One side of a powered prosthetic knee needs a support that carries the drum's end bearing from the shin casting. Stations run along the knee axis from the leg's middle; heights are from that axis.

- Bearing: 52 mm outside, stations 38 to 45, load about 1.5 kN. It decides the support's place along the axis, within ±0.6 mm.
- Casting face: upright, 5 mm behind the axis, the support behind it. The face ends at station 33.6; outboard of that there is room forward to the axis. M5 threads at station 21.5, heights −53.2 and −67.5; 5 mm dowels, standing out 6.5 mm, at station 29, heights −52 and −67.5.
- Turning drum: 80 mm diameter to station 35, 61 mm to 37.6; hub end at 44.6.
- Outside: angle sensor board at station 47.3 on two M2, 9 mm each side and 4 mm up, reading an 8 mm magnet holder on the axis; cover on two M2.5, 17 mm each side.
- Room: station 44 at height −50, narrowing to 35 at −73.
- 200 a year.

The bearing hangs above and outboard of its fixing, so I mill cup, arm and foot from one block of 7075-T6.

The cup's wall is 4 mm. Its seat is 0.035 mm under the bearing, to stay tight when warm. A 2 mm web closes the outside and carries the sensor board and cover screws, with a 10 mm hole for the magnet holder.

The foot is 12 mm thick and 27 mm high, and reaches inward to station 16, past the screws. Its dowel holes are slots along the knee axis, 5.02 mm high with 0.6 mm of float each way, and the screw holes are 6.2 mm. The cheek settles where the bearing puts it and is then clamped. The slots' flanks still carry the weight: 1,500 N on two pins is 750 N each over 6.5 mm. A round pin touches a flat flank only along a line, about 0.16 mm wide under this load, so the pressure there averages about 740 MPa. 7075-T6 takes a real dent at about three times its yield strength, some 1,500 MPa, so the flanks bed in slightly and hold.

Below the cup, the arm's outside steps in to station 43 and then slopes to 33, to follow the casting's wall.

CAD program (FreeCAD, mm):

```python
"""Hub cheek.

The origin is on the knee axis at the leg's middle. z is the station along the axis, y points up and x to the rear;
SEAM_Y and FOOT_Y are measured along x, and the foot's screws and dowels are listed as (station, height).
"""

import math
import FreeCAD as App
import Part
from FreeCAD import Vector

LEAD_IN = 0.3
HUB_FIT = 0.035
SEAM_Y = 5
FOOT_Y = (SEAM_Y, SEAM_Y + 12)
FOOT_TOP = -46
HUB_FOOT_BOTTOM = -73
FOOT_GUSSET = [(0.6, 0), (0.6, -56), (SEAM_Y, -70)]
FOOT_DOWEL_HOLE = 5.02
HUB_FOOT_X = 16
HUB_FOOT_SCREWS, HUB_FOOT_DOWELS = [(21.5, -53.2), (21.5, -67.5)], [(29, -52), (29, -67.5)]
HUB_FLOAT, HUB_SLOT_DEPTH = 0.6, 7.5  # each way along the knee axis: the hub cheek settles where its bearing puts it, and is then bolted
HUB_CHEEK_R = 30
HUB_FACE, HUB_WEB = 47.3, 2
HUB_CHEEK_INNER, HUB_ARM_OUTER = 35.6, 43
HUB_FOOT_SLOPE = [(HUB_ARM_OUTER, -50), (31, HUB_FOOT_BOTTOM - 4.6)]
CAP_SCREWS = [(-17, 0), (17, 0)]
HUB_BEARING = (40, 52, 7)
HUB_BEARING_AT = 38
DRUM_STEP_R = 30.5
BOARDS = {
    "encoder": ((-12, -13, 12, 9), 1, [(-9, 4), (9, 4)], 2.2),
}
X = Vector(1, 0, 0)
Z = Vector(0, 0, 1)


def prism(points, direction):
    """Extrudes a closed polygon."""
    return Part.Face(Part.makePolygon(points + points[:1])).extrude(direction)


def disc(r, z0, z1, x=0, y=0):
    """A cylinder along z between two stations."""
    return Part.makeCylinder(r, z1 - z0, Vector(x, y, z0), Z)


HUB_SEAT_R = (HUB_BEARING[1] - HUB_FIT) / 2
HUB_BEARING_END = HUB_BEARING_AT + HUB_BEARING[2]
DRUM_STEP_END = HUB_BEARING_AT - 0.4
HUB_MOUTH, HUB_MOUTH_R = DRUM_STEP_END + 0.6, DRUM_STEP_R + 0.6


def cheek_ring(radius, bottom, z0, z1):
    """A bearing ring with the foot that hangs from it."""
    points = [*FOOT_GUSSET, (FOOT_Y[0], bottom), (FOOT_Y[1], bottom), (FOOT_Y[1], 0)]
    foot = prism([Vector(x, y, z0) for x, y in points], Z * (z1 - z0))
    ring = disc(radius, z0, z1).fuse(foot).removeSplitter()
    # Rounds the inside corners
    inside = [(x, -math.sqrt(radius**2 - x**2)) for x in (FOOT_GUSSET[0][0], FOOT_Y[1])] + [FOOT_GUSSET[2]]
    corners = [Vector(x, y, (z0 + z1) / 2) for x, y in inside]
    edges = [e for e in ring.Edges if any(e.CenterOfMass.distanceToPoint(c) < 0.01 for c in corners)]
    return ring.makeFillet(5.5, edges)


def hub_foot_relief():
    """What the taper of the shin takes from the hub cheek, in (height, station)."""
    (x0, z0), (x1, z1) = HUB_FOOT_SLOPE
    points = [(-26, HUB_FACE + 1), (-35, x0), (z0, x0), (z1, x1), (z1 - 8, x1), (z1 - 8, HUB_FACE + 1)]
    relief = prism([Vector(-40, y, z) for y, z in points], X * 80)
    corner = Vector(0, -35, x0)
    return relief.makeFillet(6, [e for e in relief.Edges if e.CenterOfMass.distanceToPoint(corner) < 0.01])


def hub_foot_slots():
    """The dowels carry the wearer on the flanks of these slots, in (height, station)."""
    slots = []
    r, x = FOOT_DOWEL_HOLE / 2, FOOT_Y[0]
    for z, y in HUB_FOOT_DOWELS:
        low, high = z - HUB_FLOAT, z + HUB_FLOAT
        a, b = Vector(x, y - r, low), Vector(x, y + r, low)
        c, d = Vector(x, y + r, high), Vector(x, y - r, high)
        wire = Part.Wire([
            Part.Arc(a, Vector(x, y, low - r), b).toShape(),
            Part.LineSegment(b, c).toShape(),
            Part.Arc(c, Vector(x, y, high + r), d).toShape(),
            Part.LineSegment(d, a).toShape(),
        ])
        slots.append(Part.Face(wire).extrude(X * HUB_SLOT_DEPTH))
    return slots


seat, mouth, floor = HUB_SEAT_R, HUB_MOUTH, HUB_FACE - HUB_WEB
cheek = cheek_ring(HUB_CHEEK_R, HUB_FOOT_BOTTOM, HUB_CHEEK_INNER, HUB_FACE)
foot = Part.makeBox(
    FOOT_Y[1] - FOOT_Y[0], FOOT_TOP - HUB_FOOT_BOTTOM, HUB_CHEEK_INNER - HUB_FOOT_X,
    Vector(FOOT_Y[0], HUB_FOOT_BOTTOM, HUB_FOOT_X),
)
cheek = cheek.fuse(foot).removeSplitter()

cuts = [
    hub_foot_relief(),
    disc(HUB_MOUTH_R, HUB_CHEEK_INNER, mouth),
    Part.makeCone(seat + LEAD_IN, seat, LEAD_IN, Vector(0, 0, mouth), Z),
    disc(seat, mouth, HUB_BEARING_END),
    disc(seat - 1.6, mouth, floor),
    disc(5, mouth, HUB_FACE),
]
cuts += [disc(2.5 / 2, floor, HUB_FACE, x, y) for x, y in CAP_SCREWS]
cuts += [disc(2 / 2, floor, HUB_FACE, x, y) for x, y in BOARDS["encoder"][2]]
cuts += [
    Part.makeCylinder((5 + 2 * HUB_FLOAT) / 2, FOOT_Y[1] - FOOT_Y[0], Vector(FOOT_Y[0], y, z), X)
    for z, y in HUB_FOOT_SCREWS
]
cuts += hub_foot_slots()
for tool in cuts:
    cheek = cheek.cut(tool)
cheek = cheek.removeSplitter()

# Lead-in round the mouths of the dowel slots
slot_z = HUB_FOOT_DOWELS[0][0]
reach = HUB_FLOAT + FOOT_DOWEL_HOLE / 2 + 0.1
rims = [
    e for e in cheek.Edges
    if abs(e.BoundBox.XMin - FOOT_Y[0]) < 0.01 and abs(e.BoundBox.XMax - FOOT_Y[0]) < 0.01
    and e.BoundBox.ZMin > slot_z - reach and e.BoundBox.ZMax < slot_z + reach
]
result = cheek.makeChamfer(LEAD_IN, rims)
Part.show(result)
```
